A fine slide on a probe station is locked by hand, without being pushed off its setting. A thumb screw in the slide's flank clamps this part, which is fixed to the deck below.

- The flank stands upright on the edge of a free strip of deck, 15 mm wide. The deck has two M3 threads, 24 mm apart and 9 mm out from the flank.
- The M4 thumb screw sits 10 mm above the deck; its head is 11 mm across. It travels ±12.5 mm along the flank, centred between the threads.
- When locked, the slide must hold against 50 N along its travel. The screw clamps with about 250 N.
- The part must follow the flank if that stands 0.1 mm off, with less than 30 N of side force.
- Another slide passes 17 mm above the deck.
- The yearly need is 60.

The lock has to be stiff along the travel and soft across it, which is what a thin upright sheet does. It is cut by laser from 0.5 mm stainless steel 304 and bent once, so it needs no tool of its own and no coating that the screw could rub off.

Across the travel, the upright bends as a leaf 38 mm wide. The screw's head bears on it from 4.5 mm above the deck and holds it flat against the flank, so only that height is free to bend, and neither of its ends can tilt. Closing a gap of 0.1 mm takes 12EI/L³ x 0.1 = 1000 N, with I = 0.4 mm⁴: four times what the screw gives, and far over the 30 N allowed. At 1 mm thick it would take eight times as much.

So the upright must not be bent to the flank. Leave the foot's screws loose, clamp the upright with the thumb screw, and only then tighten them: their 3.4 mm holes let the foot shift by 0.2 mm, which takes up the 0.1 mm. But if the flank then wanders by only 0.01 mm over the travel, that costs 100 N, so as drawn the part misses the 30 N. The sheet must be 0.2 mm thick instead of 0.5 mm. That makes it 16 times softer, and a wander of 0.02 mm then costs 13 N. Along the travel, 50 N puts only 7 N/mm² of shear in it.

The sheet is gripped on both faces, so it holds 2 x 250 N x 0.15 = 75 N.

The slot is 4.5 mm high and 30.5 mm long, which leaves the screw 0.75 mm at each end of its travel. The upright is 16 mm high: it backs the whole screw head, up to 15.5 mm, and clears the slide above by 1 mm. The foot reaches 13 mm out and stays on the deck.

CAD program (CadQuery, mm):

```python
"""Lock angle. Stands on the deck, against the slide's flank."""

import cadquery as cq

METRIC = {2: (0.4, 2.4, 3.8, 4.3, 1.5), 3: (0.5, 3.4, 5.5, 6.2, 2.5), 4: (0.7, 4.5, 7, 8, 3), 5: (0.8, 5.5, 8.5, 9.5, 4),
          6: (1, 6.6, 10, 11, 5), 8: (1.25, 9, 13, 14.5, 6), 10: (1.5, 11, 16, 18, 8), 12: (1.75, 13.5, 18, 20, 10)}
FINE_TRAVEL = 12.5
FINE_LOCK_SCREW = (4, 6, 11, 4)
FINE_LOCK_Z = 10
LOCK_PLATE_L, LOCK_PLATE_T, LOCK_PLATE_TOP, LOCK_ANGLE_FOOT, LOCK_ANGLE_BEND = 38, 0.5, 16, 13, 1
LOCK_SLOT_L = 2 * FINE_TRAVEL + 1
LOCK_ANGLE_SCREWS = [(-12, -9), (12, -9)]


def lock_slot():
    """The slot in which a fine slide's lock screw runs."""
    d = METRIC[FINE_LOCK_SCREW[0]][1]
    return cq.Workplane("XZ").center(0, FINE_LOCK_Z).slot2D(LOCK_SLOT_L + d, d).extrude(LOCK_PLATE_T)


t, r = LOCK_PLATE_T, LOCK_ANGLE_BEND
part = (
    cq.Workplane("YZ")
    .moveTo(-LOCK_ANGLE_FOOT, 0)
    .lineTo(-(r + t), 0)
    .tangentArcPoint((0, r + t), relative=False)
    .lineTo(0, LOCK_PLATE_TOP)
    .lineTo(-t, LOCK_PLATE_TOP)
    .lineTo(-t, t + r)
    .tangentArcPoint((-(t + r), t), relative=False)
    .lineTo(-LOCK_ANGLE_FOOT, t)
    .close()
    .extrude(LOCK_PLATE_L / 2, both=True)
)
screw_holes = cq.Workplane("XY").pushPoints(LOCK_ANGLE_SCREWS).circle(METRIC[3][1] / 2).extrude(t)

result = part.cut(lock_slot()).cut(screw_holes)
```
